- Rear wall of a vacuum drying chamber, 457 mm wide and high inside.
- Datum: the middle of the wall, in mm.
- The four side walls are 3 mm stainless 304, with inside corners R25. They end square, and this part closes them airtight.
- Two stiffening ribs cross its outside horizontally, centred 85 above and below the middle; each bears on two lines, 40 apart over their outer faces.
- Three flat heaters, 400 × 100, must lie against the outside at heights −162, 0 and 162.
- Full atmospheric pressure outside, 0.1013 MPa, with vacuum inside, while the wall is at 250 °C.
- The inside meets mild solvent vapours and is wiped with alcohol.
- 500 chambers a year, one in each.

The atmosphere presses on this wall with 0.1013 × 457² = 21 kN, but the ribs divide it into strips. The widest, between the two ribs, is 170 − 40 = 130 mm. Held along both edges it sees 0.1013 × 130² / (2 × 3²) = 95 MPa at 3 mm. Hot 304 yields near 120 MPa. At 2.5 mm the stress would be 137 MPa, so 3 mm it is.

The plate stays plain and flat, because the heaters pass their heat by contact and the inside has to wipe clean. Stainless 304 withstands the vapours and welds to walls of the same steel, with the same growth when hot.

It measures 463 mm square with R28 corners, the outside of the chamber walls. So it covers their square ends, and the seam can run all round without a step outside.

It is laser-cut, then polished and passivated with the welded chamber.

CAD program (build123d, mm):

```python
"""Chamber back."""

import math
from build123d import *

CHAMBER = 457
CORNER_R = 25
WALL = 3
OUTER = CHAMBER / 2 + WALL


def slab(width, height, radius, span, points=((0, 0),), plane=Plane.XY, mode=Mode.ADD, taper=0):
    """Rectangles with round corners at points of a plane, from the first height over it to the second."""
    with BuildSketch(plane.offset(span[0])) as shape:
        with Locations(*points):
            RectangleRounded(width, height, radius) if radius else Rectangle(width, height)
    extrude(shape.sketch, amount=abs(span[1] - span[0]), dir=plane.z_dir * math.copysign(1, span[1] - span[0]), taper=taper, mode=mode)


with BuildPart() as part:
    slab(2 * OUTER, 2 * OUTER, CORNER_R + WALL, (0, WALL))

result = part.part
```
